A hoisted rack of sample boxes is lowered on a rope into a store the operator can barely see. Design the foot that lets it find its place.

The datum is the tray on which the rack stands. The rack is an open-fronted sheet frame, 82 mm wide and 84 mm deep, whose lower edge is held 22 mm above the tray. On its way down it passes a cell of 85 × 87 mm in a plate. On the tray a cone centres it: 28 mm across for the first 3 mm, then tapering to 4 mm at 26 mm height. The rack's lowest shelf is 31 mm above the tray, so the cone may reach up inside.

Allow for 6 kg standing on the foot, and for knocks against the plate's edge. Everything is at about -190 °C. We need 400 a year.

The rack has only 1.5 mm of play in its cell, and a rope can't place it that well. So the foot narrows by 14 mm on each side towards its sole. It then enters the cell even when the rack hangs about 15 mm off centre.

It is one strip of 1 mm stainless 304, laser-cut and folded into a trough. Two walls slope in by folding. In the other direction the taper is cut into the edges of those walls, so the ends stay open and need no corner welds. The top 4 mm stand upright and continue the rack's 82 mm sides, where they are welded on.

The sole has a 29 mm hole, which drops over the 28 mm cone and leaves 0.5 mm all round. Sheet of 1 mm takes knocks better than a thinner one would, and 304 stays tough in the cold. At 400 a year, folding needs no press tool.

The model, in CadQuery:

```python
"""Small rack foot."""

from math import atan2, hypot, tan
import cadquery as cq

CONE_D = 28
SMALL = (82, 84)
RACK_FOOT_H, RACK_FOOT_IN, RACK_FOOT_T = 22, 14, 1  # it tapers on all four sides, and finds the cell

size = SMALL

t, w, d = RACK_FOOT_T, (size[0] - RACK_FOOT_T) / 2, size[1] / 2
low, high = (w - RACK_FOOT_IN, t / 2), (w, RACK_FOOT_H - 4)
rise = high[1] - low[1]
slope, sole = hypot(RACK_FOOT_IN, rise), d - RACK_FOOT_IN


def trough(aside, radius):
    """A filled trough, its skin set outward from the sheet's middle line, with rounded bends."""
    x_low = low[0] + aside * tan(atan2(rise, RACK_FOOT_IN) / 2)
    z_high = high[1] - aside * tan(atan2(RACK_FOOT_IN, rise) / 2)
    right = [(x_low, low[1] - aside), (w + aside, z_high), (w + aside, RACK_FOOT_H)]
    left = [(-x, z) for x, z in reversed(right)]
    return (
        cq.Workplane("XZ")
        .polyline(right + left)
        .close()
        .extrude(d, both=True)
        .edges("|Y")
        .edges("not >Z")
        .fillet(radius)
    )


# bent sheet
part = trough(t / 2, 2 * t).cut(trough(-t / 2, t))

# tapered flanks
for side in (-1, 1):
    flank = cq.Plane(
        origin=(side * low[0], 0, low[1]),
        xDir=(0, 1, 0),
        normal=(rise, 0, -side * RACK_FOOT_IN),
    )
    for end in (-1, 1):
        part = part.cut(
            cq.Workplane(flank)
            .polyline([
                (end * sole, -3),
                (end * sole, 2),
                (end * d, slope - 2),
                (end * (d + 1), slope - 2),
                (end * (d + 1), -3),
            ])
            .close()
            .extrude(3, both=True)
        )

# ends of the sole
part = part.cut(
    cq.Workplane("XY")
    .pushPoints([(0, -(sole + d) / 2), (0, (sole + d) / 2)])
    .rect(2 * low[0], d - sole)
    .extrude(2 * t)
)

# hole for the cone
part = part.cut(cq.Workplane("XY").circle((CONE_D + 1) / 2).extrude(t))

result = part
```
